- The front hood of a 40 mm telescope. It keeps slanting light and dew from the lens, and users take it off to fit a filter.
- Datum: the front face of a trim ring, against which the hood is tightened.
- A male M48 x 0.75 thread reaches 5 mm ahead of the datum.
- A lens cell 46.6 mm across stands inside the hood, up to 32 mm ahead of the datum. The front lens rim lies 25 mm ahead.
- The lens takes in light over its full 40 mm, up to 4.5 degrees off axis.
- Room: the hood may reach 65 mm ahead of the datum. The trim ring is 51 mm across.
- Loads: hand grip and knocks in a bag.
- Outdoors, -20 to +40 °C. 1,500 a year.

A longer hood keeps off more dew, but makes the telescope longer. At 48 mm it reaches 23 mm ahead of the lens rim and leaves 17 mm of the allowed length unused. That is short for a 40 mm lens, and heavy dew remains a risk.

The bore is 47 mm, to pass the 46.6 mm cell. Light 4.5 degrees off axis needs 40 + 2 x 23 x tan 4.5° = 43.6 mm at the mouth, so nothing is cut off.

Fifteen grooves, 0.5 mm wide and 0.25 mm deep, break up grazing reflections. They lie 2 to 15 mm from the mouth, all ahead of the cell, and keep their sharp edges.

The outside is 50.5 mm, just under the trim ring. It leaves 1.15 mm of wall at the thread's relief and 1.5 mm under the grooves. The mouth has a 1 mm bevel.

Aluminium 6061-T6 tube, turned and black anodised, is light and stiff enough for a bag.

CAD program (CadQuery, mm):

```python
"""Dew shield. Its mouth is at z = 0; its rear face, at z = 48, meets the datum."""

import cadquery as cq

EDGE = 0.25
GAP = 0.2
SHIELD_D, SHIELD_BORE, SHIELD_L, SHIELD_BEVEL = 50.5, 47, 48, 1
BAFFLES, BAFFLE_START, BAFFLE_PITCH, BAFFLE_W, BAFFLE_DEPTH = 15, 2, 0.9, 0.5, 0.25
THREAD_D, THREAD_END, THREAD_RELIEF = 48, 41, 1.5  # onto the male M48 x 0.75 thread

relief_d = THREAD_D + GAP

shield = (
    cq.Workplane("XZ")
    .polyline([
        (SHIELD_D / 2, 0),
        (SHIELD_D / 2, SHIELD_L),
        (THREAD_D / 2, SHIELD_L),
        (THREAD_D / 2, THREAD_END + THREAD_RELIEF),
        (relief_d / 2, THREAD_END + THREAD_RELIEF),
        (relief_d / 2, THREAD_END),
        (SHIELD_BORE / 2, THREAD_END),
        (SHIELD_BORE / 2, 0),
    ])
    .close()
    .revolve(360, (0, 0, 0), (0, 1, 0))
)

shield = shield.faces("<Z").edges(cq.selectors.RadiusNthSelector(-1)).chamfer(SHIELD_BEVEL)
shield = shield.faces("<Z").edges(cq.selectors.RadiusNthSelector(0)).chamfer(EDGE)
shield = shield.faces(">Z").edges(cq.selectors.RadiusNthSelector(-1)).chamfer(EDGE)

baffles = (
    cq.Workplane("XZ")
    .pushPoints([
        (SHIELD_BORE / 2, BAFFLE_START + k * BAFFLE_PITCH + BAFFLE_W / 2) for k in range(BAFFLES)
    ])
    .rect(2 * BAFFLE_DEPTH, BAFFLE_W)
    .revolve(360, (0, 0, 0), (0, 1, 0))
)

result = shield.cut(baffles)
```
